A rover's motor driver board needs cooling in still air. Two bridge chips make 1.2 W together in a loaded turn, and 2.8 W for a few seconds when both motors stall. The temperature may rise by 40 K in a turn. The heat arrives through a copper area on the board's top.

From the board's centre, in mm: the board is 43 square and 1.6 thick. Two M2 × 6 screws come up through it at x = ±8, y = 11.85. The chips reach y = 6.2. Mounting screws with heads 5.6 across sit at (±17.5, 17.5), and wire terminals fill x beyond ±13.4 up to y = 8. Height is free. The yearly number is 200.

Height is free and board area is not, so the sink stands upright on its end, with its fins vertical for the air to rise between them. It is sawn 25 mm long from a stock finned profile in aluminium 6063-T6, drilled and tapped, then anodised black to radiate better.

The section is 23 mm wide and 12 mm deep, and clears the mounting screws' heads by 3.2 mm. The base is 4.5 mm thick, because the two M2 threads run up into its end and need metal on both sides. They are 5.5 mm deep, and the screws use 4.4 mm.

Six fins 1.2 mm thick leave gaps of about 3.2 mm. The outline is about 145 mm round, so the surface is 145 × 25 = 3,600 mm². At 10 W/m²K, 1.2 W warms it by 1.2 / (10 × 0.0036) = 33 K. A lasting stall would bring 78 K, so stalls must stay short. The air's share and how well heat passes from the copper into the foot are both to be measured.

The part in CadQuery (millimetres):

```python
"""Heat sink. It stands on z = 0, the board's top; the origin is the middle of the base's flat back, at y = 9.6 from the board's centre."""

import cadquery as cq

SINK_W = 23
SINK_D = 12
SINK_H = 25
SINK_BASE = 4.5
FIN_T = 1.2
FINS = 6
SINK_SCREWS = (-8, 8)
SINK_THREAD = 5.5
UP = (True, False, False)

fins = (
    cq.Workplane("XY")
    .rarray((SINK_W - FIN_T) / (FINS - 1), 1, FINS, 1)
    .box(FIN_T, SINK_D, SINK_H, centered=UP)
)
sink = cq.Workplane("XY").box(SINK_W, SINK_BASE, SINK_H, centered=UP).union(fins)

# M2, and the rest of its core hole
screws = cq.Workplane("XY").pushPoints([(x, SINK_BASE / 2) for x in SINK_SCREWS])
sink = sink.cut(screws.circle(1).extrude(SINK_THREAD))
sink = sink.cut(screws.circle(0.8).extrude(SINK_THREAD + 1.5))

result = sink
```
